A dispenser's pump hangs beside its lift, and this part joins the two. The datum is the middle of the lift carriage's upright face, which is 27 mm wide and 32.4 mm high between the lower end caps, with M3 threads in a 20 mm square; the pump's motor block and the lead screw's nut block both have their mounting faces 5 mm in front of it, the first with M4 threads 73 and 88.5 mm toward the pump, 9 mm above and below the datum, and 3 mm dowels between them at datum height, the second with M3 threads at datum height, 6 mm toward the pump and 12 mm away from it. The lift carries 15 N, a user fitting tubes pulls the pump at right angles to the carriage's face with up to 30 N at 151 mm, the edge of a hood opening passes 2 mm behind the plane of the carriage's face at the motor block, and 1,000 are needed a year.

The mounting faces lie in two parallel planes 5 mm apart, so the arm is a flat plate, 112 x 43 x 5 mm. It is milled from 6061 aluminium and anodised, because its dowel holes set how the pump stands.

Two pressed dowels bear on the carriage's side and set the arm upright; two free holes of 3.02 mm take the motor block's dowels. The nut block's screws lie under the carriage, so they are countersunk flush. The M4 heads at the motor block are sunk 3 mm: they stand 1 mm proud and pass the hood's edge, which full heads of 4 mm would strike.

The pull when tubes are fitted is the worst load. At the first carriage screws it gives 30 x 141 / 151 mm³ = 28 MPa. The rotor yields by 30 x (137.5³ - 86³) / (3 x 69,000 x 448) = 0.6 mm and springs back. The weight acts along the 43 mm height, where the plate is far stiffer.

CAD program (CadQuery, mm):

```python
"""Pump arm. Its origin is the middle of the pump's rotor, with z up; the brief's datum on the carriage lies at (151, -34, -7)."""

import cadquery as cq

ROTOR_AT = (74, 71, 165)
SPAN = 86
INNER_T = 12
BLOCK_X = SPAN / 2 + INNER_T
BLOCK_HALF = (29, 20)
ARM_T, ARM_SCREWS = 5, [(x, z) for x in (62.5, 78) for z in (2, -16)]
ARM_DOWELS = [(x, -7) for x, _ in ARM_SCREWS[::2]]
DOWEL_D = 3
DOWEL_TIGHT = 2.98
DOWEL_FREE = 3.02
RAIL_H = 13
CAR_PITCH = 20
CROSS_Y = 20
TOWER_T = 8
TOWER_Y = (CROSS_Y - TOWER_T / 2, CROSS_Y + TOWER_T / 2)
LIFT_X = 225
LIFT_Z = 158
NUT_REACH = 18
NUT_SCREWS = (-9, 9)
LIFT_SCREW = (228, TOWER_Y[1] + RAIL_H + ARM_T + NUT_REACH)
CAR_SIDE = 13.5 + DOWEL_D / 2
LIFT_DOWELS = [(LIFT_X - CAR_SIDE, LIFT_Z + s * 13) for s in (-1, 1)]
CLEAR = {3: 3.4, 4: 4.5}
HEAD = {"ISO4762": {3: 5.5, 4: 7}, "ISO7380": {3: 5.7, 4: 7.6}, "ISO10642": {3: 6.72, 4: 8.96}}


def square(pitch, a=0, b=0):
    return [(a + i * pitch / 2, b + j * pitch / 2) for i in (-1, 1) for j in (-1, 1)]


ARM_CAR = square(CAR_PITCH, LIFT_X - ROTOR_AT[0], LIFT_Z - ROTOR_AT[2])
ARM_NUT = [(LIFT_SCREW[0] - ROTOR_AT[0] + x, LIFT_Z - ROTOR_AT[2]) for x in NUT_SCREWS]

face = -BLOCK_HALF[0]
xs = (BLOCK_X + 3, ARM_NUT[1][0] + 7)
zs = (-23, BLOCK_HALF[1])

arm = (
    cq.Workplane("XZ", origin=(0, face, 0))
    .moveTo(sum(xs) / 2, sum(zs) / 2)
    .rect(xs[1] - xs[0], zs[1] - zs[0])
    .extrude(ARM_T)
    .edges("|Y")
    .fillet(2)
    .copyWorkplane(cq.Workplane("XZ", origin=(0, face - ARM_T, 0)))
    .pushPoints(ARM_SCREWS)
    .cboreHole(CLEAR[4], 7.4, 3)
    .pushPoints(ARM_CAR)
    .hole(CLEAR[3])
    .pushPoints(ARM_DOWELS)
    .hole(DOWEL_FREE)
    .pushPoints([(x - ROTOR_AT[0], z - ROTOR_AT[2]) for x, z in LIFT_DOWELS])
    .hole(DOWEL_TIGHT)
    .pushPoints(ARM_NUT)
    .cskHole(CLEAR[3], HEAD["ISO10642"][3], 90)
)

result = arm
```
